Granules of 0.5 to 6 mm fall from a drone's hopper through two opposite ports, and this rotary shutter sets the flow. About the centre, each port spans 24 to 50 mm in radius and 76° of arc. The shutter lies in a flat room 2.4 mm high and 61 mm in radius, round a fixed 28 mm boss. On the room's floor stand the heads of two M3 screws, 1.65 mm high, which reach in to 57.4 mm from the centre; their holes are 3.4 mm wide. It turns 80° from open to shut. A servo drives it by a spur pinion with 28 teeth of module 1.5, 2 mm thick, whose axis is 76.5 mm from the centre; the servo stalls at 3.5 N m. Fertiliser is corrosive and the spreader is washed out. 300 are needed a year.

Shutter and gear can be one flat piece. The centre distance fixes the gear: 2 x 76.5 / 1.5 - 28 = 74 teeth, 114 mm over the tips, which fits the room. The tips pass the two screw heads by only 0.4 mm. Play on the boss can take 0.2 mm of this and play in the screws' holes the other 0.2, so these screws are held outward while they are tightened. Laser cutting makes teeth, bore and openings in one pass from 2 mm stainless 304, and tumbling smooths the edges.

In the 2.4 mm room, 2 mm of sheet leaves a gap of 0.4 mm, less than the finest granule. The two openings match the ports. When the gate has turned 80°, at least 4° of solid sheet laps each port's edge, 1.7 mm at the inner radius.

At the servo's stall the tooth load is 3.5 x 74/28 / 0.0555 = 167 N, which bends a tooth with about 130 MPa. Teeth run all the way round although only 80° are used, so a worn gate can be refitted half a turn on. The 28.4 mm bore turns freely on the boss.

The part in CadQuery (millimetres):

```python
"""Metering gate."""

import math
import cadquery as cq

PORT_R = (24, 50)
PORT_ANGLE = 76
GATE_TURN = 80
GEAR_MODULE = 1.5
GATE_TEETH = 74
GEAR_T = 2


def polar(r, angle):
    return r * math.cos(math.radians(angle)), r * math.sin(math.radians(angle))


def sector(r0, r1, middle, angle):
    start, end = middle - angle / 2, middle + angle / 2
    return (
        cq.Workplane("XY")
        .moveTo(*polar(r0, start))
        .lineTo(*polar(r1, start))
        .threePointArc(polar(r1, middle), polar(r1, end))
        .lineTo(*polar(r0, end))
        .threePointArc(polar(r0, middle), polar(r0, start))
        .close()
    )


def ports(height, turn=0):
    """The two openings that the granules fall through"""
    port = sector(*PORT_R, 90 - turn, PORT_ANGLE).extrude(height).edges("|Z").fillet(3)
    return port.union(port.rotate((0, 0, 0), (0, 0, 1), 180))


GEAR_BACKLASH = 0.2


def spur_outline(teeth):
    """Involute teeth of 20 degrees, a tooth on +x."""
    pitch, pressure = GEAR_MODULE * teeth / 2, math.radians(20)
    base, root, tip = pitch * math.cos(pressure), pitch - 1.25 * GEAR_MODULE, pitch + GEAR_MODULE

    def half(r):
        angle = math.acos(min(base / r, 1))
        return math.degrees((math.pi * GEAR_MODULE / 2 - GEAR_BACKLASH) / (2 * pitch) + math.tan(pressure) - pressure - math.tan(angle) + angle)

    wire = cq.Workplane("XY").moveTo(*polar(root, -half(root)))
    for k in range(teeth):
        at = 360 * k / teeth
        up, down = ([polar(r, at + s * half(r)) for r in (root, pitch, tip)] for s in (-1, 1))
        wire = (
            wire.threePointArc(up[1], up[2])
            .lineTo(*down[2])
            .threePointArc(down[1], down[0])
            .lineTo(*polar(root, at + 360 / teeth - half(root)))
        )
    return wire.close()


def make_metering_gate():
    return (
        spur_outline(GATE_TEETH)
        .extrude(GEAR_T)
        .faces(">Z")
        .workplane(origin=(0, 0, 0))
        .hole(28.4)
        .cut(ports(GEAR_T, GATE_TURN))
    )


result = make_metering_gate()
```
